One of three fin blocks on a server heatsink, this one fills the 21 mm strip along the front edge. Datum: centre of the heatsink's length, on the base's top face; x runs with the air, z up.

- Air arrives along x at 3 m/s.
- Three 6 mm heat pipes at x = 0 and ±30 rise here from the base and turn back at z = 43.5 (pipe axis). They are pushed in from the front. Their lower legs flatten to 7.7 mm wide.
- Two more pipes, at x = ±15, pass straight through: round 6 mm legs at z = 30, and flat legs 7.7 x 3 mm on the base. Both legs taper to their tips from 3.9 mm short of the front edge.
- Nut locks fill the space beyond x = ±40 up to z = 26.
- A 6.35 mm driver bit comes down at x = ±48.75.
- The top may reach z = 65.
- The block is soldered to the base and to the two straight pipes.
- Yearly need: 20,000.

Fourteen fins of 0.3 mm aluminium at 1.5 mm pitch fill the 21 mm and leave 1.2 mm gaps for air. A progressive die notches, folds and zips them, and nickel plating lets solder wet them.

The ends follow the fastenings. Each fin is 78 mm long up to z = 27, then widens to 90 mm at 31.5. That clears the locks below and passes a round 6.35 mm driver bit with 0.6 mm to spare. A hexagonal one is 7.33 mm over its corners and turns with less than 0.1 mm, so for it the 90 mm must shrink to 88 mm before the fins are made, which leaves 1.1 mm.

The three rising pipes get slots 8.2 mm wide, open at the foot, so that they slide in from the front with their bends. The two straight pipes get collars with 0.1 mm for solder all round. The front two fins miss that joint: the pipes' tips taper there and leave 0.6 mm or more. A 2 mm notch above each pipe takes the paste. Arches over the flat legs carry flanges that press on them during soldering, except on the front two fins, where these legs taper too.

The fins stand 59.5 mm tall. Three rows of claws along the top hold each to the next.

The model, in CadQuery:

```python
"""Front fins. Here y is up, from the base's top face, and z runs from the strip's rear edge to the front edge."""

import cadquery as cq

FIN_T, PITCH, FIN_H, FIN_R = 0.3, 1.5, 59.5, 2.5
OUTER_FINS = 14
LONG_L, SHORT_L, FOOT_L = 112, 90, 78
UNDERCUT_IN, UNDERCUT_OUT = 27, 31.5  # heights of the slope that clears the nut locks
LOCK_X, LOCK_W = 35.7, 6.2  # zipper lock: two claws of each fin hook behind the dovetail of the next
DOVETAIL_W, NECK_W, CLAW_L, SEAM, LOCK_RELIEF = 3, 2, 0.8, 0.05, 0.6
SLOT_W, SLOT_SHOULDER, SLOT_R = 8.2, 2.2, 3
PASTE_W, PASTE_RISE, PASTE_R = 2, 5.6, 0.5  # keyhole notch through each collar: solder paste is laid along it, on the pipe
PIPE_D = 6
PIPE_PLAY = 0.1
PIPE_PITCH = 15
TALL_H = 43.5
SHORT_H = 30
FLAT_H = 3
ARCH_W, ARCH_R = 8.2, 1.2
TALL = [(i * PIPE_PITCH, TALL_H) for i in (-2, 0, 2)]
SHORT = [(i * PIPE_PITCH, SHORT_H) for i in (-1, 1)]


def rounded(corners):
    """A face from corners (x, y, radius)."""
    face = cq.Sketch().polygon([c[:2] for c in corners + corners[:1]])
    for x, y, r in corners:
        if r:
            face = face.vertices(cq.NearestToPointSelector((x, y, 0))).fillet(r).reset()
    return face


def both_sides(half):
    return half + [(-x, *rest) for x, *rest in half[::-1]]


def bend_relief(x):
    """A notch in the fin's top edge, beside a lock."""
    low = FIN_H - LOCK_RELIEF
    return [(x + LOCK_RELIEF, FIN_H, 0), (x + LOCK_RELIEF, low, 0), (x, low, 0), (x, FIN_H, 0)]


def fin_layout(slotted):
    """Outline, flanges, collars and locks of one fin. It has slots for the bends of the pipes named, collars for the rest."""
    foot = (FOOT_L if slotted else LONG_L) / 2
    outline, flanges, collars, start = [(-foot, 0, 0)], [], [], -foot
    for x, h in sorted(TALL + SHORT):
        if (x, h) in slotted:
            half = SLOT_W / 2
            side = [(half, 0, 0), (half, h + SLOT_SHOULDER, SLOT_R), (PASTE_W / 2, h + half, 0), (PASTE_W / 2, h + PASTE_RISE, PASTE_R)]
        else:  # the arch's flange lies on the pipe's flat leg and presses it down in the oven
            half = ARCH_W / 2
            side = [(half, 0, 0), (half, FLAT_H, ARCH_R)]
            flanges.append([(x - half + ARCH_R, FLAT_H), (x + half - ARCH_R, FLAT_H)])
            collars.append((x, h))
        outline += [(x - a, y, r) for a, y, r in both_sides(side)]
        flanges.append([(start, 0), (x - half, 0)])
        start = x + half
    flanges.append([(start, 0), (foot, 0)])
    if slotted:
        end = [(foot, UNDERCUT_IN, 0.5), (SHORT_L / 2, UNDERCUT_OUT, FIN_R), (SHORT_L / 2, FIN_H, FIN_R)]
        locks, reliefs = (LOCK_X, 0, -LOCK_X), bend_relief(LOCK_X - LOCK_W / 2 - LOCK_RELIEF) + bend_relief(LOCK_W / 2)
        flanges += [[(x + LOCK_W / 2, FIN_H), (x - LOCK_W / 2, FIN_H)] for x in locks]
    else:
        end, locks, reliefs = [(foot, FIN_H, FIN_R)], (LOCK_X, -LOCK_X), []
        flanges.append(both_sides([(LOCK_X + LOCK_W / 2, FIN_H)]))  # one flange carries both locks
    return outline + [(foot, 0, 0)] + both_sides(end + bend_relief(LOCK_X + LOCK_W / 2) + reliefs), flanges, collars, locks


count = OUTER_FINS
slotted = TALL

outline, flanges, collars, locks = fin_layout(slotted)
dovetail = [(LOCK_W / 2, CLAW_L), (NECK_W / 2, CLAW_L), (DOVETAIL_W / 2, 0)]
claws = [(LOCK_W / 2, CLAW_L - SEAM), (NECK_W / 2 + 2 * SEAM, CLAW_L - SEAM), (DOVETAIL_W / 2 + 2 * SEAM, -SEAM)]

plates = (
    cq.Workplane("XY")
    .pushPoints([(0, 0, i * PITCH) for i in range(count)])
    .placeSketch(rounded(outline))
    .extrude(FIN_T)
)

profile = cq.Sketch()
for (x0, y), (x1, _) in flanges:
    center = ((x0 + x1) / 2, y + (FIN_T if x1 > x0 else -FIN_T) / 2)
    profile = profile.push([center]).rect(abs(x1 - x0), FIN_T).reset()
profile = profile.push(collars).circle(PIPE_D / 2 + PIPE_PLAY + FIN_T).reset()
spacers = cq.Workplane("XY").placeSketch(profile).extrude(count * PITCH)

notch = cq.Sketch().rect(PASTE_W, PASTE_RISE).vertices().fillet(PASTE_R).reset()
keyholes = (
    cq.Workplane("XY")
    .pushPoints(collars)
    .circle(PIPE_D / 2 + PIPE_PLAY)
    .extrude(count * PITCH)
    .pushPoints([(x, y + PASTE_RISE / 2) for x, y in collars])
    .placeSketch(notch)
    .extrude(count * PITCH)
)

# the seam between claws and dovetail
seam = both_sides(dovetail) + both_sides(claws)[::-1]
seams = (
    cq.Workplane("XZ", origin=(0, FIN_H, 0))
    .pushPoints([(x, i * PITCH) for x in locks for i in range(1, count)])
    .placeSketch(cq.Sketch().polygon(seam + seam[:1]))
    .extrude(FIN_T)
)

result = plates.union(spacers).cut(keyholes).cut(seams)
```
